- Outer link of a palletizing robot, driven at its tail and carrying the wrist at its tip.
- Datum: wrist axis, with X toward the tail and Y up. All pivots are parallel.
- Wrist at (0, 0): a fixed 50 mm cross shaft, with the wrist's inner faces 142 mm apart.
- Elbow at (1235.3, -108.1): two 60 x 95 x 23 mm tapered bearings, inside a fork 168 mm wide.
- Tail at (1655.3, -108.1): a 38 mm pin, holding a drive rod 54 mm wide.
- A cable bundle enters through the hollow elbow pivot and leaves underneath, 205 mm from the wrist.
- Two M8 eyes on top, 880 and 985 mm from the wrist, lift the link for assembly; screws then plug their holes.
- An M8 screw inside the far wall (-Z), at (893, 17), holds an earth wire.
- Loads: 143 kg at the wrist, and up to 66 kN from the drive rod.
- Every kilogram loads two drives.
- Dusty hall, greased elbow. 200 a year.

A long link with cables inside wants a hollow box, so it is cored and sand cast. Ductile iron is chosen because the drive rod's force reverses and can reach 66 kN.

The beam is 128 mm wide with 10 mm side walls, and deepest between its ends. Windows in the near side give access to the harness, which leaves by a 40 mm hole underneath.

At the elbow, bosses 136 mm across their faces leave 16 mm each side in the fork. Bearing seats are bored from both sides, with a seal inside and outside each bearing. Grease enters between inner seal and bearing, and old grease leaves by valves on a rib.

The tail narrows to a fork with a 58 mm gap. Each 18 mm cheek carries half the rod's force, about 50 MPa on the pin's bore. Two set screws from below lock the wrist shaft.

The part in FreeCAD (millimetres):

```python
"""Forearm."""

import math

import FreeCAD as App
import Part
from FreeCAD import Vector


def grid(xs, ys):
    return [(x, y) for x in xs for y in ys]


FOREARM = 1240
CRANK = 420
KINK = 5  # degrees between X, along the beam, and the line from wrist to elbow
ELBOW_ON_BEAM = (FOREARM * math.cos(math.radians(KINK)), -FOREARM * math.sin(math.radians(KINK)))
TAIL_ON_BEAM = (ELBOW_ON_BEAM[0] + CRANK, ELBOW_ON_BEAM[1])
DRAFT, LEAD_IN = 1.5, 1
CUP_GRIP = 0.025
PITCH = {3: 0.5, 4: 0.7, 5: 0.8, 6: 1, 8: 1.25, 10: 1.5, 12: 1.75, 16: 2, 20: 2.5, 24: 3}
SEAL_STEP = 10
FORK_SEAL = (38, 62, 7)
FORK_IN = 29
FORK_OUT = 47
FORK_HEAD = 68
FORK_BOLTS = (54, 4, 15)
ELBOW_BEARING, ELBOW_SEAL, ELBOW_SEAT = (60, 95, 23), (75, 100, 8), 35  # 32012
INNER_SEAL, INNER_SEAT, GREASE_WAY = (55, 80, 8), 22, 4  # grease enters between the inner seal and the bearing
BEAM_FACE = 68
X_AXIS, Z_AXIS = Vector(1, 0, 0), Vector(0, 0, 1)


def radial(centre, length, angle):
    return centre[0] + length * math.cos(math.radians(angle)), centre[1] + length * math.sin(math.radians(angle))


def circle_of(bolts, centre=(0, 0)):
    across, count, first = bolts
    return [radial(centre, across / 2, first + 360 * k / count) for k in range(count)]


def around(x, y, r):
    """A node of an outline that wraps a boss."""
    return x, y, 0, r


def outline(*nodes, inset=0):
    """A wire of lines and arcs, anticlockwise through corners (x, y, radius) and bosses (see around).

    An inset outline must have all its corners rounded.
    """
    nodes = [(*n, 0, 0)[:4] for n in nodes]
    runs = []
    for a, b in zip(nodes, nodes[1:] + nodes[:1]):
        span = Vector(b[0] - a[0], b[1] - a[1], 0)
        heading = math.atan2(span.y, span.x) - math.asin((b[3] - a[3]) / span.Length)
        way = Vector(math.cos(heading), math.sin(heading), 0)
        out = Vector(way.y, -way.x, 0)
        runs.append([Vector(a[0], a[1], 0) + out * (a[3] - inset), Vector(b[0], b[1], 0) + out * (b[3] - inset), way])
    arcs = []
    for node, before, after in zip(nodes, runs[-1:] + runs, runs):
        r = node[2] or node[3]
        if not r:
            arcs.append([])
            continue
        way = before[2]
        turn = math.atan2(way.cross(after[2]).z, way.dot(after[2]))
        if node[3] and turn < 0:
            turn += 2 * math.pi
        back = node[2] * math.tan(abs(turn) / 2) if node[2] else 0
        before[1], after[0] = before[1] - way * back, after[0] + after[2] * back
        side = math.copysign(1, turn)
        inward = Vector(-way.y * side, way.x * side, 0)
        radius = r - side * inset
        circle = Part.Circle(before[1] + inward * radius, Vector(0, 0, side), radius)
        circle.XAxis = inward * -1
        arcs.append([circle.toShape(0, abs(turn))])
    return Part.Wire([e for arc, run in zip(arcs, runs) for e in (*arc, Part.LineSegment(run[0], run[1]).toShape())])


def prism(wire, low, high):
    return Part.Face(wire).extrude(Vector(0, 0, high - low)).translated(Vector(0, 0, low))


def slab(nodes, low, high, edge=0):
    """An outline drawn out from z = 0 with draft both ways; edge: the radius at its low and high rim."""
    taper = math.tan(math.radians(DRAFT))
    sections = [outline(*nodes, inset=abs(z) * taper).translated(Vector(0, 0, z)) for z in (low, 0, high)]
    body = Part.makeLoft(sections, True, True)
    if edge:
        rims = [e for e in body.Edges if min(abs(e.CenterOfMass.z - z) for z in (low, high)) < 0.001]
        body = body.makeFillet(edge, rims)
    return body


def touches(edge, shape):
    """Whether the middle of an edge lies on the skin of a solid."""
    middle = Part.Vertex(edge.valueAt((edge.FirstParameter + edge.LastParameter) / 2))
    return shape.Shells[0].distToShape(middle)[0] < 0.01


def sculpted(nodes, plan, edge):
    """A drafted outline trimmed to a second outline that stands square to it, with rounded rims."""
    skin = prism(plan, -2000, 2000).rotated(Vector(), X_AXIS, 90)
    box = plan.BoundBox
    blank = slab(nodes, box.YMin - 1, box.YMax + 1)
    body = blank.common(skin).Solids[0]
    return body.makeFillet(edge, [e for e in body.Edges if touches(e, skin) and touches(e, blank)])


def turned(*profile):
    """A solid about Z from (diameter, z)."""
    points = [Vector(d / 2, 0, z) for d, z in profile]
    return Part.Face(Part.makePolygon(points + points[:1])).revolve(Vector(), Z_AXIS, 360)


def rod(d, low, high, at=(0, 0)):
    return Part.makeCylinder(d / 2, abs(high - low), Vector(*at, min(low, high)))


def boss(at, d, low, high):
    """A round pad with draft away from z = 0."""
    sides = [(d - 2 * abs(z) * math.tan(math.radians(DRAFT)), z) for z in (low, 0, high)]
    return turned((0, low), *sides, (0, high)).translated(Vector(*at, 0))


def bore(d, mouth, floor, at=(0, 0)):
    """The room of a machined seat, with a lead-in at its mouth."""
    way = math.copysign(LEAD_IN, floor - mouth)
    return turned((0, mouth), (d + 2 * LEAD_IN, mouth), (d, mouth + way), (d, floor), (0, floor)).translated(Vector(*at, 0))


def tapped(size, spots, mouth, end):
    """The rooms of blind tapped holes: the thread, three pitches of tap drill beyond it, and the drill's point."""
    way, core = math.copysign(1, end - mouth), size - PITCH[size]
    floor = end + way * 3 * PITCH[size]
    hole = turned((0, mouth), (size, mouth), (size, end), (core, end), (core, floor), (0, floor + way * 0.18 * core))
    return [hole.translated(Vector(*at, 0)) for at in spots]


def drilled(d, spots, low, high):
    return [rod(d, low, high, at) for at in spots]


def port(at, face, end):
    """The room of a spot-faced M8 grease port."""
    way = math.copysign(1, end - face)
    room = turned((0, face - way), (14, face - way), (14, face + way), (8, face + way), (8, face + 10 * way), (8 - PITCH[8], face + 10 * way), (8 - PITCH[8], end), (0, end))
    return room.translated(Vector(*at, 0))


def placed(shapes, on):
    return [shape.transformed(on.toMatrix()) for shape in shapes]


def facing(at, angle, depth=0):
    """A placement on a link's edge whose Z points that way."""
    return App.Placement(Vector(*at, depth), App.Rotation(Z_AXIS, Vector(*radial((0, 0), 1, angle), 0)))


def earth_boss(at, face):
    """Stands inside a link's far wall, behind one of its windows"""
    return turned((0, face - 8), (28, face - 8), (18, face), (0, face)).translated(Vector(*at, 0))


UPRIGHT = App.Placement(Vector(), App.Rotation(X_AXIS, -90))  # its Z is the link's Y, for what is made from above or below
GROMMET_HOLE = 40


def fork_gap(x, y, deep):
    gap = outline((x - deep, -FORK_IN, 8), (x + 90, -FORK_IN), (x + 90, FORK_IN), (x - deep, FORK_IN, 8))
    return prism(gap, -y - 140, -y + 160).rotated(Vector(), X_AXIS, 90)


BEAM_SLOTS = [((260, 16), (324, 18), 15), ((572, 26), (678, 24), 21)]  # ends and radius
BEAM_HOLE, BEAM_OUTLET, BEAM_BOLTS, BEAM_PAD = (893, 17), 205, [(880, 0), (985, 0)], 91
BEAM_EARTH, ELBOW_UNDER = (BEAM_HOLE, -48), ELBOW_ON_BEAM[1] - 69
ELBOW_NIPPLES = [(ELBOW_ON_BEAM[0], s * (INNER_SEAT + INNER_SEAL[2] + ELBOW_SEAT) / 2) for s in (1, -1)]
RELIEF_AT, RELIEF_TURN, RELIEF_DEPTH = 73, -40, 56  # the old grease leaves between each elbow bearing and its outer seal, by a valve on a rib
ELBOW_RELIEFS = [facing(radial(ELBOW_ON_BEAM, RELIEF_AT, RELIEF_TURN), RELIEF_TURN, s * RELIEF_DEPTH) for s in (1, -1)]
WRIST_BORE = 50
SHAFT_SCREWS = grid((0,), (-32, 32))
ELBOW_STEP = BEAM_FACE - ELBOW_SEAL[2]
ELBOW_BORES = {"outer seal": (ELBOW_SEAL[1], BEAM_FACE, ELBOW_STEP), "elbow bearing": (ELBOW_BEARING[1] - CUP_GRIP, ELBOW_STEP, ELBOW_SEAT), "inner seal": (INNER_SEAL[1], ELBOW_SEAT, INNER_SEAT)}


def forearm_skin():
    ex, ey = ELBOW_ON_BEAM
    side = [around(0, 0, 52), (300, -46, 2000), (760, -46, 3000), (ex - 100, -62, 90), around(ex, ey, 70), (ex + 105, -62, 70), (1490, -78, 200), around(*TAIL_ON_BEAM, 46), (1420, 62, 300), (600, 95, 5000), (220, 75, 2000)]
    girth = [(-90, 64, 0), (1380, 64, 300), (1540, FORK_OUT - 2, 300), (1760, FORK_OUT - 2, 0)]
    arm = sculpted(side, outline(*[(x, -z, r) for x, z, r in girth], *girth[::-1]), 13)
    parts = [boss(at, d, -BEAM_FACE, BEAM_FACE) for at, d in (((0, 0), 76), (ELBOW_ON_BEAM, 124))]
    rib = slab([(56, -18, 4), (RELIEF_AT + 1, -12, 4), (RELIEF_AT + 1, 12, 4), (56, 18, 4)], 2 - BEAM_FACE, BEAM_FACE - 2, 2)
    parts.append(rib.rotated(Vector(), Z_AXIS, RELIEF_TURN).translated(Vector(ex, ey, 0)))
    parts.append(boss(TAIL_ON_BEAM, FORK_HEAD + 8, -FORK_OUT, FORK_OUT))
    pad = turned((0, 76), (40, 76), (22, BEAM_PAD), (0, BEAM_PAD))
    parts += placed([pad.translated(Vector(*at, 0)) for at in BEAM_BOLTS], UPRIGHT)
    return arm.multiFuse(parts).removeSplitter()


def forearm_room():
    """The hollow of the beam, its windows and the cable ways."""
    ex, ey = ELBOW_ON_BEAM
    side = [(70, -38, 14), (300, -35, 2000), (760, -30, 3000), (ex - 100, -44, 90), (1480, -62, 60), (1526, -88, 12), (1526, -6, 12), (1414, 50, 200), (600, 84, 5000), (220, 64, 2000), (70, 47, 14)]
    room = sculpted(side, outline((0, -54), (1370, -54, 300), (1540, -35), (1540, 35), (1370, 54, 300), (0, 54)), 8)
    parts = [slab([around(ex, ey, 44), (ex + 44, -20, 10), (ex - 130, -20, 10)], 4 - INNER_SEAT, INNER_SEAT - 4, 6)]
    parts.append(rod(INNER_SEAL[1] - SEAL_STEP, -100, 100, ELBOW_ON_BEAM))
    parts += [prism(outline(around(*a, r), around(*b, r)), 40, 100) for a, b, r in BEAM_SLOTS] + [rod(50, 40, 100, BEAM_HOLE)]
    parts += placed([rod(GROMMET_HOLE, -90, -20, (BEAM_OUTLET, 0))], UPRIGHT)
    return room.multiFuse(parts).removeSplitter().cut(earth_boss(*BEAM_EARTH))


def make_forearm():
    arm = forearm_skin()
    arm = arm.cut(forearm_room())
    arm = arm.cut(fork_gap(*TAIL_ON_BEAM, 110))
    arm = arm.cut([bore(WRIST_BORE, BEAM_FACE, -BEAM_FACE), rod(8, -BEAM_FACE, BEAM_EARTH[1], BEAM_EARTH[0])])
    arm = arm.cut([bore(d, s * mouth, s * floor, ELBOW_ON_BEAM) for s in (1, -1) for d, mouth, floor in ELBOW_BORES.values()])
    ways = [port(at, ELBOW_UNDER, ELBOW_UNDER + 16) for at in ELBOW_NIPPLES]
    ways += drilled(GREASE_WAY, ELBOW_NIPPLES, ELBOW_UNDER, ELBOW_ON_BEAM[1]) + drilled(12, SHAFT_SCREWS, -60, 0)
    arm = arm.cut(placed(ways, UPRIGHT))
    for relief in ELBOW_RELIEFS:
        arm = arm.cut(placed(tapped(8, [(0, 0)], 0, -10) + [rod(GREASE_WAY, 0, -RELIEF_AT)], relief))
    arm = arm.cut([bore(FORK_SEAL[0], FORK_OUT, -FORK_OUT, TAIL_ON_BEAM)] + tapped(5, circle_of(FORK_BOLTS, TAIL_ON_BEAM), FORK_OUT, FORK_OUT - 11))
    arm = arm.cut(placed(drilled(8, BEAM_BOLTS, 60, BEAM_PAD), UPRIGHT))
    return arm.removeSplitter()


result = make_forearm()
Part.show(result)
```
